A tilting cradle hangs between two posts on 6000 bearings (10 x 26 x 8 mm). Design the housing that holds one bearing on its post; two a year, the same for both sides.

Datum is the post's outer face, on the tilt axis. The post is 8 mm thick and 32 mm wide, with a reamed 24 mm bore and four M3 threads in a 24 mm square. On the right, a plate with its own 24 mm bore lies behind the post and has to be centred on the same axis. The cradle's arm swings 5 mm behind the post. A shaft shoulder of 14.5 mm passes through. The bearing's outer face belongs 11 mm from datum, and its inner ring slides on the shaft. A 32 mm square encoder bolts on over the right-hand one.

The worst radial load is about 1,300 N, when the servo stalls with the cradle against one stop.

The inner ring slides, so the outer one must be tight: the seat is 25.99 mm, 8 mm deep. That puts the bearing flush with the outer face of an 11 mm block and leaves a 3 mm shoulder behind it. The through bore is 20 mm, clear of the 14.5 mm shaft shoulder.

A spigot of 23.97 mm centres the housing in the post. It is 11 mm long, so 3 mm stand out behind the post and locate the plate there. On the other side the same 3 mm end 2 mm short of the arm, so one pattern serves both.

The block is 32 mm square, like post and encoder. It is milled from 6061, with seat and spigot on one axis. Between the bearing seat and the four 3.4 mm screw holes there are 2.3 mm of wall. The load of 1,300 N is about two thirds of the bearing's static rating.

The part in FreeCAD (millimetres):

```python
"""Gimbal housing."""

import FreeCAD as App
import Part
from FreeCAD import Vector

CLEAR = {2: 2.4, 2.5: 2.9, 3: 3.4, 4: 4.5, 5: 5.5, 6: 6.6, 8: 8.4}
LEAD = 0.5                                  # lead-in chamfer
SLIP = 0.03                                 # taken off a spigot that enters a reamed hole
SEAT_FIT, JOURNAL_FIT = 0.01, 0.005         # interference of a bearing's one tight ring: seat M7, or journal k5
RING_PLAY = 0.01
BEARINGS = {"625": (5, 16, 5, 8.5), "608": (8, 22, 7, 12.5), "6900": (10, 22, 6, 13.8), "6000": (10, 26, 8, 15.1),
            "6002": (15, 32, 9, 20.4), "6705": (25, 32, 4, 27.6), "6805": (25, 37, 7, 28.8)}
PILOT_HOLE, PILOT_L = 24, 3                 # reamed for the spigot of each bearing housing
PILOT_D = PILOT_HOLE - SLIP
POST_W = 32
POST_T = 8
PILLOW_T, PILLOW_BOLTS = 11, 24


def fitted(size, tight):
    """Journal, seat and width for a bearing whose "inner" or "outer" ring is pressed; the other one slides."""
    bore, outside, width, _ = BEARINGS[size]
    return (bore + JOURNAL_FIT, outside + RING_PLAY, width) if tight == "inner" else (bore - RING_PLAY, outside - SEAT_FIT, width)


GIMBAL_SPIGOT_L = POST_T + PILOT_L          # through the post, and on the right into the servo's plate
_, GIMBAL_SEAT_D, GIMBAL_SEAT_L = fitted("6000", "outer")


def make_gimbal_housing():
    part = Part.makeBox(POST_W, POST_W, PILLOW_T, Vector(-POST_W / 2, -POST_W / 2, 0))
    corners = [e for e in part.Edges if e.BoundBox.ZLength > PILLOW_T / 2]
    part = part.makeFillet(2, corners)
    spigot = Part.makeCylinder(PILOT_D / 2, GIMBAL_SPIGOT_L, Vector(0, 0, -GIMBAL_SPIGOT_L))
    part = part.fuse(spigot).removeSplitter()

    bore = Part.makeCylinder(10, GIMBAL_SPIGOT_L + PILLOW_T + 2, Vector(0, 0, -GIMBAL_SPIGOT_L - 1))
    seat = Part.makeCylinder(GIMBAL_SEAT_D / 2, GIMBAL_SEAT_L + 1, Vector(0, 0, PILLOW_T - GIMBAL_SEAT_L))
    part = part.cut(bore).cut(seat)

    rims = [e for e in part.Edges if isinstance(e.Curve, Part.Circle) and e.isClosed() and e.Curve.Radius > 10.1]
    rims.sort(key=lambda e: e.CenterOfMass.z)
    part = part.makeChamfer(LEAD, [rims[0], rims[-1]])

    for x in (-PILLOW_BOLTS / 2, PILLOW_BOLTS / 2):
        for y in (-PILLOW_BOLTS / 2, PILLOW_BOLTS / 2):
            part = part.cut(Part.makeCylinder(CLEAR[3] / 2, PILLOW_T + 2, Vector(x, y, -1)))
    return part


result = make_gimbal_housing()
Part.show(result)
```
